A walking toy has one driven gear on the outside of its gearbox, which turns two larger gears. Design that driven gear. Datum: the gearbox face, outward positive.

- Larger gears: 40 teeth, module 1, axes 30 mm to either side. Their teeth have full height from 13 to 15.5 mm. They must turn at half speed.
- Axle: cross-shaped, 6 mm over 2 mm ribs, ending at 19 mm. From 16.4 mm outward it is necked to 5.3 mm; over its last millimetre two spring barbs stand out to 6 mm and must catch behind something.
- Room: a fixed frame ends at 10 mm, and legs sweep past at 20.4 mm.
- Torque 0.09 N m at stall, reversing, dry.
- In other models the gear also meshes at right angles with its own kind.
- Fitted and removed by a child. 50,000 a year.

Half speed against 40 teeth means 20 teeth, with a tip diameter of 22 mm. The gear is 9 mm wide, from 11 to 20 mm, which leaves 1 mm to the frame and 0.4 mm to the legs.

The teeth keep full height over only 2.5 mm, level with those of the larger gears. Beyond that they round over toward the outer face, so that they can also enter a gear standing at right angles. Even if one mesh takes all the stall torque, 9 N on 2.5 mm with a form factor of 0.32 is 11 MPa, so ABS will do.

The cross bore ends in a 1.6 mm lip of 5.3 mm bore. The axle's barbs snap behind it, into a dimple 2 mm deep in the face.

A hollow back leaves a 1.5 mm rim under the tooth roots instead of a solid lump that would sink. The mould parts through the teeth.

The model, in FreeCAD:

```python
"""Pinion. z = 0 is its inner face, 11 mm from the gearbox face; z points outward."""

import math
import FreeCAD as App
import Part
from FreeCAD import Vector

AXLE, AXLE_RIB = 6, 2            # cross axle of the building system
BARB = 0.35
BARB_AT = 1
NECK_D, NECK_L = AXLE - 2 * BARB, 2.6                    # the axle's end behind its barbs, which lies in a lip of the gear's bore
KEY_PLAY = 0.06
CHAMFER = 0.4                    # lead-in of the cross bore
DRAFT = 0.6
MODULE = 1
PINION_TEETH = 20
BACKLASH = 0.15
GEAR_W, PINION_W, GEAR_WALL = 8, 9, 1.5
TOOTH_FROM, TOOTH_TO = 2, 4.5    # where the teeth have their full height; beyond it they round over for right-angle meshes
GEAR_PARTING = (TOOTH_FROM + TOOTH_TO) / 2
PINION_FACE_R = 5.5
HUB_R = 4.4
PINION_DIMPLE = PINION_W - GEAR_W + BARB_AT

ORIGIN, Z_AXIS = Vector(0, 0, 0), Vector(0, 0, 1)


def raise_from(section, start, end, taper=DRAFT):
    """Extrudes a face in XY between two levels; it narrows toward the end by the draft."""
    narrowed = section.makeOffset2D(-lean(abs(end - start), taper), 2)
    wires = [section.Wires[0].translated(Vector(0, 0, start)), narrowed.Wires[0].translated(Vector(0, 0, end))]
    return Part.makeLoft(wires, True, True)


def turned(points):
    """Revolves a profile of (r, z) about z."""
    corners = [Vector(r, 0, z) for r, z in points]
    return Part.Face(Part.makePolygon(corners + corners[:1])).revolve(ORIGIN, Z_AXIS, 360)


def lean(height, draft=DRAFT):
    return height * math.tan(math.radians(draft))


def cross_bore(start, end, diameter=AXLE):
    """A drafted socket in which a cross axle slides."""
    bar = raise_from(cross_bar(KEY_PLAY + 2 * lean(abs(end - start)), diameter), start, end)
    return [bar.rotated(ORIGIN, Z_AXIS, turn) for turn in (0, 90)]


def cross_recess(more, start, end, taper=DRAFT):
    bar = raise_from(cross_bar(more), start, end, taper)
    return [bar.rotated(ORIGIN, Z_AXIS, turn) for turn in (0, 90)]


def gear_bore():
    """A cross bore from z = 0, with a lead-in, and a lip that lies between the axle's shoulder and its barbs."""
    return (cross_bore(0, GEAR_W - NECK_L)
            + cross_bore(GEAR_W - BARB_AT, GEAR_W - NECK_L, NECK_D)
            + cross_recess(KEY_PLAY + 2 * CHAMFER, 0, CHAMFER + 0.1, 45))


def cross_bar(more=0.0, diameter=AXLE):
    """One of the two bars of the cross axle's section, or of its bore."""
    r, y = (diameter + more) / 2, (AXLE_RIB + more) / 2
    x = math.sqrt(r * r - y * y)
    edges = [
        Part.LineSegment(Vector(-x, -y, 0), Vector(x, -y, 0)).toShape(),
        Part.Arc(Vector(x, -y, 0), Vector(r, 0, 0), Vector(x, y, 0)).toShape(),
        Part.LineSegment(Vector(x, y, 0), Vector(-x, y, 0)).toShape(),
        Part.Arc(Vector(-x, y, 0), Vector(-r, 0, 0), Vector(-x, -y, 0)).toShape(),
    ]
    return Part.Face(Part.Wire(edges))


def flank(module, teeth, shift, backlash, radius):
    """Half the angle that an involute tooth of 20 degrees spans at a radius."""
    pressure, pitch = math.radians(20), module * teeth / 2
    roll = math.acos(min(1, pitch * math.cos(pressure) / radius))
    thick = module * (math.pi / 2 + 2 * shift * math.tan(pressure)) - backlash
    return math.degrees(thick / 2 / pitch + math.tan(pressure) - pressure - math.tan(roll) + roll)


def tooth(module, teeth, shift, backlash, inner, tip):
    """One tooth along +x, carried inward to the radius inner."""
    start = max(module * teeth / 2 * math.cos(math.radians(20)), module * (teeth / 2 - 1.25 + shift))
    radii = (start, (start + tip) / 2, tip)
    angles = [math.radians(flank(module, teeth, shift, backlash, r)) for r in radii]
    low, high = ([Vector(r * math.cos(a), side * r * math.sin(a), 0) for r, a in zip((inner, *radii), (angles[0], *angles))] for side in (-1, 1))
    edges = [
        Part.LineSegment(high[1], high[0]).toShape(),
        Part.LineSegment(high[0], low[0]).toShape(),
        Part.LineSegment(low[0], low[1]).toShape(),
        Part.Arc(low[1], low[2], low[3]).toShape(),
        Part.LineSegment(low[3], high[3]).toShape(),
        Part.Arc(high[3], high[2], high[1]).toShape(),
    ]
    return Part.Face(Part.Wire(edges))


def crowned_tooth(teeth, width, face):
    """A tooth that rounds over onto its gear's face."""
    root, tip = MODULE * (teeth / 2 - 1.25), MODULE * (teeth / 2 + 1)
    section = tooth(MODULE, teeth, 0, BACKLASH, face - 1, tip)
    blank = raise_from(section, GEAR_PARTING, width).fuse(raise_from(section, GEAR_PARTING, 0))
    points = [(face + 0.8, width), (face - 0.6, width), (face - 0.6, width - 0.6), (root - 0.6, TOOTH_TO - 0.6), (root - 0.6, 0), (root + 0.3, 0), (tip + 0.1, TOOTH_FROM), (tip + 0.1, TOOTH_TO)]
    outline = Part.makePolygon([Vector(r, 0, z) for r, z in points])
    crown = Part.BezierCurve()
    crown.setPoles([Vector(tip + 0.1, 0, TOOTH_TO), Vector(tip - 1.8, 0, width - 0.9), Vector(face + 0.8, 0, width)])
    profile = Part.Face(Part.Wire(outline.Edges + [crown.toShape()]))
    # start the turn opposite the tooth, so that the seam does not split its crown
    envelope = profile.rotated(ORIGIN, Z_AXIS, 180).revolve(ORIGIN, Z_AXIS, 360)
    return blank.common(envelope)


def gear_dish(teeth, width, face):
    """Rim, face and hub of a gear, open at z = 0."""
    root = MODULE * (teeth / 2 - 1.25)
    rim, web = root - GEAR_WALL, max(face - 0.6, HUB_R + 1)
    return turned([(0, width), (face, width), (root - lean(TOOTH_TO - GEAR_PARTING), TOOTH_TO), (root, GEAR_PARTING), (root - lean(GEAR_PARTING), 0), (rim, 0),
                   (rim - lean(TOOTH_TO), TOOTH_TO - 0.7), (web, width - GEAR_WALL - (web - face + 0.6) * 3), (HUB_R, width - GEAR_WALL - (web - face + 0.6) * 3), (HUB_R - lean(width), 0), (0, 0)])


one = crowned_tooth(PINION_TEETH, PINION_W, PINION_FACE_R)
pinion = gear_dish(PINION_TEETH, PINION_W, PINION_FACE_R)
pinion = pinion.cut(Part.makeCone(HUB_R - 0.6 - lean(PINION_DIMPLE), HUB_R - 0.6, PINION_DIMPLE, Vector(0, 0, PINION_W - PINION_DIMPLE)))
for bar in gear_bore():
    pinion = pinion.cut(bar)
pinion = pinion.multiFuse([one.rotated(ORIGIN, Z_AXIS, i * 360 / PINION_TEETH) for i in range(PINION_TEETH)])

result = pinion.removeSplitter()
Part.show(result)
```
